- Takes a chain's torque into the crankshaft of a walking chair's leg bank: 35 Nm rated, 98 Nm peak, 63 rpm both ways.
- Positions along the axis are in mm from the chassis plate's outer face, outward positive.
- Ball bearings 20 × 32 × 7, pressed on: one from −7 to 0, one from 84.5 to 91.5.
- Chain sprocket: bore 22 H7, hub from 18.4 to 48.4, key 6 × 6 × 28. The chain runs at 22 and pulls with 1.8 kN at peak.
- The first crank web has a socket 17 mm across flats and is 11.5 thick. Its near face must stop at 98.15, and it is pinched on by a screw.
- Everything but the first bearing is fitted from the outer end.
- Two shafts a year.

The outer end sets the order of diameters: each step must let the next piece pass. From a 23.5 mm collar the shaft falls to 22 for the sprocket, 20 for the outer bearing and a 17 mm hexagon for the web. The collar's two faces stop the inner bearing and the sprocket, and the later steps stop the outer bearing and the web.

The hexagon is the weakest section in torsion: 5.3 × 98,000/17³ = 106 MPa at peak. The chain bends the shaft with 1,800 × 25.5 × 66/91.5 = 33 Nm, or 32 MPa at 22 mm. 42CrMo4 bears both with room for reversals.

It is turned from bar; the hexagon and a keyseat 3.5 mm deep are then milled. Both bearing seats are ground to 20.01 mm for the press fit. The hexagon is 0.03 mm under its socket, so that the web slides on before it is pinched.

CAD program (FreeCAD, mm):

```python
"""Drive shaft."""

import math
import FreeCAD as App
import Part
from FreeCAD import Vector

BAYS = 3
BUSH_LEN = 7
END_PLAY = 0.15
LAYER = BUSH_LEN + 2 * END_PLAY
LEG_GAP = 2 * LAYER
FRAME_T, BAY_PITCH, BANK_OUT = 8, 72, 477
CLAMPED_T = 7.5
SPOT_DEPTH = FRAME_T - CLAMPED_T
BAY_W = BAY_PITCH - CLAMPED_T
WEB_T = 11.5
JOURNAL_HEX = 17
HEX_PLAY = 0.03
HEX_LEN = WEB_T - 0.2
CRANKPIN_LEAD = 1
CRANKPIN_HALF = LEG_GAP + CRANKPIN_LEAD
WEB_GAP = BAY_W / 2 - CRANKPIN_HALF - WEB_T
BEARING_BORE = 20
BEARING_W = 7
CRANK_FLOAT = 0.5
JOURNAL_D = BEARING_BORE + 0.01
COLLAR_D = 23.5
WEB_SHOULDER = CRANK_FLOAT + FRAME_T + WEB_GAP
CHASSIS_IN = 160
CHASSIS_OUT = CHASSIS_IN + FRAME_T
DRIVE_GAP = BANK_OUT - BAYS * BAY_PITCH - CLAMPED_T - CHASSIS_OUT
TOOTH_W = 7.2
SPROCKET_LEN = 30
CHAIN_OFF = 22  # from the chassis side to the chain's middle
MOTOR_KEY = 5
DRIVE_SEAT_D = 22
DRIVE_KEY = 6
KEY_LEN = 28


def revolved(*profile):
    """A round piece about z from its half section (diameter, z)."""
    points = [Vector(d / 2, 0, z) for d, z in profile]
    face = Part.Face(Part.makePolygon(points + points[:1]))
    return face.revolve(Vector(0, 0, 0), Vector(0, 0, 1), 360)


def hex_end(flats, shoulder, way):
    """Half section of the round stub that a hexagon is milled on, from the shoulder to its chamfered tip."""
    d, tip = round(flats / math.cos(math.pi / 6) - 0.3, 1), shoulder + way * HEX_LEN
    return [(d, shoulder), (d, tip - way * 0.5), (d - 1, tip), (0, tip)]


def shaft(profile, hexagons):
    """A turned shaft with hexagons (across flats, shoulder, way) milled on its ends."""
    part = revolved(*profile)
    for flats, shoulder, way in hexagons:
        r = (flats - HEX_PLAY) / 2 / math.cos(math.pi / 6)
        angles = [math.radians(30 + 60 * i) for i in range(6)]
        corners = [Vector(r * math.cos(a), r * math.sin(a), shoulder) for a in angles]
        hexagon = Part.Face(Part.makePolygon(corners + corners[:1])).extrude(Vector(0, 0, way * WEB_T))
        around = Part.makeCylinder(flats, WEB_T, Vector(0, 0, shoulder), Vector(0, 0, way))
        part = part.cut(around.cut(hexagon))
    return part


SPROCKET_START = CHAIN_OFF - TOOTH_W / 2
DRIVE_SHOULDER = DRIVE_GAP - SPOT_DEPTH - CRANK_FLOAT
DRIVE_HEXES = [(JOURNAL_HEX, DRIVE_SHOULDER + WEB_SHOULDER, 1)]
DRIVE_PROFILE = [(0, -BEARING_W), (JOURNAL_D - 1, -BEARING_W), (JOURNAL_D, 0.5 - BEARING_W), (JOURNAL_D, 0), (COLLAR_D, 0), (COLLAR_D, SPROCKET_START),
                 (DRIVE_SEAT_D - 0.02, SPROCKET_START), (DRIVE_SEAT_D - 0.02, DRIVE_SHOULDER - 0.3), (DRIVE_SEAT_D - 0.62, DRIVE_SHOULDER), (JOURNAL_D, DRIVE_SHOULDER),
                 (JOURNAL_D, DRIVE_HEXES[0][1] - 0.3), *hex_end(*DRIVE_HEXES[0])]
KEY_MIDDLE, KEYSEAT_FLOOR = SPROCKET_START + SPROCKET_LEN / 2, {DRIVE_KEY: 7.5, MOTOR_KEY: 5.5}  # DIN 6885


def key(size):
    """DIN 6885 A, lying in its keyseat on the +x side of a shaft along z."""
    x, r = KEYSEAT_FLOOR[size], size / 2
    low, high = KEY_MIDDLE - KEY_LEN / 2, KEY_MIDDLE + KEY_LEN / 2
    a, b = Vector(x, r, low + r), Vector(x, r, high - r)
    c, d = Vector(x, -r, high - r), Vector(x, -r, low + r)
    outline = Part.Wire([
        Part.LineSegment(a, b).toShape(),
        Part.Arc(b, Vector(x, 0, high), c).toShape(),
        Part.LineSegment(c, d).toShape(),
        Part.Arc(d, Vector(x, 0, low), a).toShape(),
    ])
    return Part.Face(outline).extrude(Vector(size, 0, 0))


result = shaft(DRIVE_PROFILE, DRIVE_HEXES).cut(key(DRIVE_KEY))
Part.show(result)
```
